- One of two landing legs of a cargo drone; it also springs in a hard landing.
- Datum: ground and the craft's centre.
- Held at both upper ends by pairs of clamps, 20 mm wide, bored to suit: centres at x = 152 and 210, y = ±545, 556 mm above ground.
- Stands on two foam buffers, 60 mm thick and 200 mm long, centred at y = ±330. Each absorbs 40 J.
- Craft with load: 332 kg on two skids, landing at 1.2 m/s, so 120 J a skid.
- Stance as wide as transport allows: all within x = 575 and y = ±890.
- Crates 400 mm wide hang between the skids and are loaded from the ends.
- Grass, mud, stones, rain.
- 120 a year.

The buffers take 80 of the 120 J, so the skid must spring for the rest. One continuous tube does this without joints: stub, leg, runner, leg and stub. It has no cross tie, which leaves the crate's way free.

It is 6061 tube, 40 × 3 mm, with four bends of 100 mm radius, so one bending die serves. The bends stretch the outer wall by about 20%, and T6 breaks at some 10%, so the tube is bent over a mandrel in the softer T4 and aged to T6 before it is coated. The runner lies at x = 554, which gives an 1,108 mm track and stays inside the transport width.

Standing loaded, each leg carries 814 N. At the outer clamp's face, 334 mm inboard of the runner, this bends the tube with 272 N·m. The buffer's 215 mm offset adds up to 175 N·m of twist. Together they give about 104 MPa, well under the alloy's yield of some 275 MPa. The landing energy still has to be proved by a drop test. Powder coating protects the tube from mud and scratches.

The part in CadQuery (millimetres):

```python
"""Skid."""

import cadquery as cq

ARM_Z = 635
FLOOR_T = 2.5
DECK_T = 3
DECK_GAP = 80
LOWER_PLATE_T = 10
UNDER_Z = ARM_Z - (FLOOR_T + DECK_GAP + DECK_T) / 2
KEEL_Z = UNDER_Z - LOWER_PLATE_T
SKID_D, SKID_WALL, SKID_BEND_R, SKID_X, SKID_Y, KNEE = 40, 3, 100, 554, 970, (306, 545)
STUB_END, STUB_DROP = 136, 26
PAD_T = 60
STUB_Z, SKID_Z = KEEL_Z - STUB_DROP, SKID_D / 2 + PAD_T
SKID_PATH = [(STUB_END, KNEE[1], STUB_Z), (*KNEE, STUB_Z), (SKID_X, SKID_Y, SKID_Z)]
SKID_PATH += [(x, -y, z) for x, y, z in SKID_PATH[::-1]]

path = cq.Wire.makePolygon([cq.Vector(*p) for p in SKID_PATH]).fillet(SKID_BEND_R)

skid = (
    cq.Workplane("YZ", origin=SKID_PATH[0])
    .circle(SKID_D / 2)
    .circle(SKID_D / 2 - SKID_WALL)
    .sweep(cq.Workplane(obj=path))
)

result = skid
```
